Railway signalling detects trains by current between the two rails. A trolley's steel arm spans both, so it is cut in half, and this piece joins the halves without letting current through.

Requirements, from the middle of the joint:
- Two steel tubes, both 20 mm outside, on one axis. Their ends stand 5 mm either side of the middle.
- Each tube has a 5.1 mm cross hole 34 from the middle, both in the same direction, for an M5 x 50 socket head bolt with washer and locknut.
- No metal may link the tubes, the bolts included.
- Bending of 108 N m at the middle, in the plane of the bolts.
- Rain, oil and knocks; the bolt heads should not catch.
- Annual need: 200.

The joint has to insulate and carry bending, so I make it a thick nylon bar with a blind bore from each end. Between the bores stays a solid wall of 10 mm, and the tubes cannot touch even if a bolt loosens. Each bolt passes through one tube only.

At 45 mm diameter the section modulus is about 8,900 mm³, and 108 N m gives 12 MPa in PA6. Each tube sits 54 deep in a 20.3 bore. That length spreads the moment, with a peak pressure near 12 MPa. The diameter also leaves room to sink the bolt heads: their seats are 17 from the axis, so a 5 mm head ends inside the surface. The nuts get only a shallow flat seat and stand proud.

It is turned and bored from both ends, then drilled in V-blocks. The mouths are chamfered by 1 mm to lead the tubes in.

The model, in CadQuery:

```python
"""Sleeve. Its middle wall insulates one rail from the other."""

import cadquery as cq

SLEEVE_D = 45
SLEEVE_L = 118
SLEEVE_BOLT = 34
SLEEVE_WALL, SLEEVE_BORE = 10, 20.3
BOLT_SEAT, NUT_SEAT, BOLT_SINK, NUT_SINK = 17, 20.5, 10, 14
ROD_BOLT_HOLE = 5.1

SLEEVE_INSIDE = [(SLEEVE_BORE / 2 + 1, SLEEVE_L / 2), (SLEEVE_BORE / 2, SLEEVE_L / 2 - 1), (SLEEVE_BORE / 2, SLEEVE_WALL / 2)]
SLEEVE_OUTSIDE = [(SLEEVE_D / 2 - 1.5, SLEEVE_L / 2), (SLEEVE_D / 2, SLEEVE_L / 2 - 1.5)]

bolt_hole = cq.Workplane("YZ", origin=(0, 0, SLEEVE_BOLT)).circle(ROD_BOLT_HOLE / 2).extrude(SLEEVE_D, both=True)
bolt_sink = cq.Workplane("YZ", origin=(BOLT_SEAT, 0, SLEEVE_BOLT)).circle(BOLT_SINK / 2).extrude(SLEEVE_D)
nut_sink = cq.Workplane("YZ", origin=(-NUT_SEAT, 0, SLEEVE_BOLT)).circle(NUT_SINK / 2).extrude(-SLEEVE_D)

sleeve = (
    cq.Workplane("XZ")
    .polyline([(0, 0), (SLEEVE_D / 2, 0), *SLEEVE_OUTSIDE[::-1], *SLEEVE_INSIDE, (0, SLEEVE_WALL / 2)])
    .close()
    .revolve(360, (0, 0, 0), (0, 1, 0))
    .cut(bolt_hole)
    .cut(bolt_sink)
    .cut(nut_sink)
    .mirror("XY", union=True)
)

result = sleeve
```
